Inside a sprinkler's riser, this moving part keeps the nozzle at 2.1 bar by throttling a supply of up to 4.8 bar. From the shoulder that stops it at the top (datum, opening Ø13 mm), it slides down by 1.8 mm in a cylinder that widens from Ø15.4 to Ø15.8 mm, until it meets a flat seat of Ø9.1 mm, 23.8 mm below, with a Ø4.4 mm cone in the middle. A spring of Ø11.8 to Ø14.2 mm pushes it up with 24 N when its upper end is 4.5 mm below the datum; nozzle pressure on about 125 mm² must balance that. One O-ring, 13 × 1.5, travels with it in the cylinder, and another, 9 × 1.5, sits still round it in a gland of Ø11.5 mm centred 18 mm below the datum. Up to 17 L/min of gritty water passes through the middle, and 500,000 are needed a year.

The tube must follow small pressure changes, so it is acetal, which slides easily. It is 22 mm long, the seat's depth less the travel.

The piston is Ø15.1 by 4.5 mm. Between the cylinder and the Ø9 stem, pressure acts on π(7.745² − 4.5²) = 125 mm², so 24 N balances 1.92 bar. The O-ring groove, Ø13 by 2.1 mm, gives a squeeze of about 16%, low enough to slide. It is turned after moulding, because a joint between slides would cross its floor.

The lower end narrows to an edge 0.3 mm wide, at Ø8.2 to Ø8.8 mm. With the tube nearly shut, supply pressure can lift it on at most π(4.5² − 4.1²) = 11 mm²; a square end down to the bore would offer 27 mm².

The bore is Ø6.8 mm, or 36 mm², and flares in the piston towards the outlet.

The model, in CadQuery:

```python
"""Flow tube. The O-ring's groove is turned after moulding, so that no parting line crosses its floor.

Origin at the lower end, z upward; the shoulder that is the brief's datum lies at z = 22 when the tube is fully up.
SOCKET_TOP, CYLINDER_TOP, PLUG_Z and TUBE_Z are heights in the whole sprinkler, and serve only to work out the length.
"""

import cadquery as cq

LEAN = 0.1  # draft of the short faces, over their height
PLAY = 0.2  # a side, between mouldings that slide
ROOT = 0.5  # radius of inside corners
SOCKET_TOP = 98
PISTON_GROOVE_R = 6.5
CYLINDER_TOP = 113.5
CORD, SQUEEZE, GLAND_W = 1.5, 0.17, 2.1  # O-rings 13 x 1.5 and 9 x 1.5, lightly squeezed so that they slide
TUBE_R = 4.5
TUBE_BORE_R = 3.4
TUBE_DROP = 0.5
EDGE_R, EDGE_W, WAIST_Z = 4.4, 0.3, 1  # the tube throttles at a narrow edge near its outside, so the inlet's pressure hardly lifts it
PISTON_H, PISTON_LAND, RETAINER_T, PLUG_H = 4.5, 1.2, 1.5, 4.5
GLAND_DEPTH = CORD * (1 - SQUEEZE)
CYLINDER_R = PISTON_GROOVE_R + GLAND_DEPTH
PISTON_R = CYLINDER_R - PLAY
PLUG_Z = SOCKET_TOP - RETAINER_T - PLUG_H
TUBE_Z = PLUG_Z - TUBE_DROP
TUBE_L = CYLINDER_TOP - TUBE_Z
PISTON_RING_Z = TUBE_L - PISTON_LAND - GLAND_W / 2


def outline(*points):
    """A closed sketch through (radius, height) points; a third number rounds that corner."""
    corners = [point[:2] for point in points]
    sketch = cq.Sketch().polygon(corners + corners[:1])
    for r, z, radius in (point for point in points if len(point) == 3):
        sketch = sketch.reset().vertices(cq.selectors.NearestToPointSelector((r, z, 0))).fillet(radius)
    return sketch.reset()


grooved = True

under, low, high = TUBE_L - PISTON_H, PISTON_RING_Z - GLAND_W / 2, PISTON_RING_Z + GLAND_W / 2
piston = cq.Workplane("XZ").placeSketch(outline(
    (TUBE_BORE_R, WAIST_Z), (EDGE_R - EDGE_W, 0), (EDGE_R, 0), (TUBE_R - 0.03, 0.4), (TUBE_R + 1.5 * LEAN, under, ROOT), (PISTON_R, under),
    (PISTON_R, TUBE_L), (PISTON_GROOVE_R - 1, TUBE_L), (TUBE_BORE_R + 2 * LEAN, under - 0.5))).revolve(360, (0, 0, 0), (0, 1, 0))
if grooved:
    groove = cq.Workplane("XZ").placeSketch(outline(
        (CYLINDER_R, low), (PISTON_GROOVE_R, low, PLAY), (PISTON_GROOVE_R, high, PLAY), (CYLINDER_R, high))).revolve(360, (0, 0, 0), (0, 1, 0))
    piston = piston.cut(groove)

result = piston
```
